A lever and a pair of links lock a drone's folding arm. You are designing the link; 240,000 are needed a year.

Take the fixed 6 mm pin in the fork as origin, with X toward the lever's 6 mm pin, 54 mm away. The lever also carries a 6 mm nose pin that crosses the link's plane. With the lever shut it is at (32.4, -2.8). It swings about the lever's pin to (34.2, 9.1) when the lever is 32 degrees open, and the link must stop it at both ends.

The link itself swings 45 degrees clockwise to open, and has to stop against the fork. The fork's edge is 10 mm behind the fixed pin and 6.6 mm to its -Y side, measured along the arm, which lies 5 degrees clockwise of X when shut.

Two links share a pull of 1,070 N when shut. It peaks at about 1,340 N as the lock closes, when the three pins come into line. Sideways there is 2.8 mm of room. The lock gets wet with spray.

One flat plate can be the link and both stops, so no stop pins are needed. It is pierced and blanked from 2.5 mm 304 stainless, which fits the 2.8 mm gap and needs no coating to wear off at the pins.

Two 6.1 mm holes stand 54 mm apart in ends 13 mm wide. Each link carries 535 N when shut and 670 N at the peak, which is 39 MPa beside a hole.

The nose pin's path is short and nearly straight, so a straight slot 8 mm wide and 18 mm long replaces an arc. Its ends stop the pin at 0 and 32 degrees. The plate bulges round this window and keeps about 4.4 and 5 mm of metal beside it, together more than the 6.9 mm beside a pin hole.

A heel beside the fixed pin reaches 13.5 mm to the -Y side. When the link has swung out by 45 degrees, the heel's flank lands on the fork's edge.

The model, in FreeCAD:

```python
"""Lock link. Its window stops the lever's nose pin at both ends, and its heel meets the fork when the lock is swung open."""

import math
import FreeCAD as App
import Part
from FreeCAD import Vector

LINK_PIN = (-10, -35)
LINK_L = 54
LINK_ANGLE = 5
LINK_T = 2.5
LOCK_PIN_D = 6
LEVER_NOSE = (22.5, -35)
LEVER_PIN = (LINK_PIN[0] + LINK_L * math.cos(math.radians(LINK_ANGLE)), LINK_PIN[1] + LINK_L * math.sin(math.radians(LINK_ANGLE)))
LEVER_OPEN = 32


def rounded(points):
    """A closed wire through corners (x, y, radius)."""
    corners = [Vector(x, y, 0) for x, y, radius in points]
    turns = []
    for k, corner in enumerate(corners):
        a = (corner - corners[k - 1]).normalize()
        b = (corners[(k + 1) % len(corners)] - corner).normalize()
        turn = a.getAngle(b)
        radius = points[k][2]
        leg = radius * math.tan(turn / 2)
        middle = corner + (b - a).normalize() * (radius / math.cos(turn / 2) - radius)
        turns.append((corner - a * leg, middle, corner + b * leg))
    edges = []
    for k, turn in enumerate(turns):
        edges.append(Part.Arc(*turn).toShape())
        edges.append(Part.LineSegment(turn[2], turns[(k + 1) % len(turns)][0]).toShape())
    return Part.Wire(edges)


def slot(start, end, width):
    """A slot's wire, with its end arcs centred on start and end."""
    along = (end - start).normalize() * (width / 2)
    side = Vector(-along.y, along.x, 0)
    return Part.Wire([
        Part.LineSegment(start - side, end - side).toShape(),
        Part.Arc(end - side, end + along, end + side).toShape(),
        Part.LineSegment(end + side, start + side).toShape(),
        Part.Arc(start + side, start - along, start - side).toShape(),
    ])


LINK_R, LINK_HOLE = 6.5, LOCK_PIN_D + 0.1
LINK_OUTLINE = [(-LINK_R, LINK_R, 6), (-LINK_R, -4, 4), (-3.5, -7, 1.5), (-3.5, -13.5, 1), (3, -13.5, 2), (8, -LINK_R, 4), (18, -LINK_R, 8), (32.5, -11.5, 10), (46, -LINK_R, 8),
                (LINK_L + LINK_R, -LINK_R, 6), (LINK_L + LINK_R, LINK_R, 6), (49, LINK_R, 8), (34, 19, 9), (17, LINK_R, 8)]
NOSE_ARM = Vector(LEVER_NOSE[0] - LEVER_PIN[0], LEVER_NOSE[1] - LEVER_PIN[1], 0)
LINK_WINDOW = 8
WINDOW_ENDS = [Vector(LINK_L, 0, 0) + App.Rotation(Vector(0, 0, 1), -LINK_ANGLE - a).multVec(NOSE_ARM) for a in (2.4, LEVER_OPEN - 2.4)]

link = Part.Face(rounded(LINK_OUTLINE)).extrude(Vector(0, 0, LINK_T))
holes = [Part.makeCylinder(LINK_HOLE / 2, LINK_T, Vector(x, 0, 0)) for x in (0, LINK_L)]
window = Part.Face(slot(WINDOW_ENDS[0], WINDOW_ENDS[1], LINK_WINDOW)).extrude(Vector(0, 0, LINK_T))

result = link.cut(holes + [window])
Part.show(result)
```
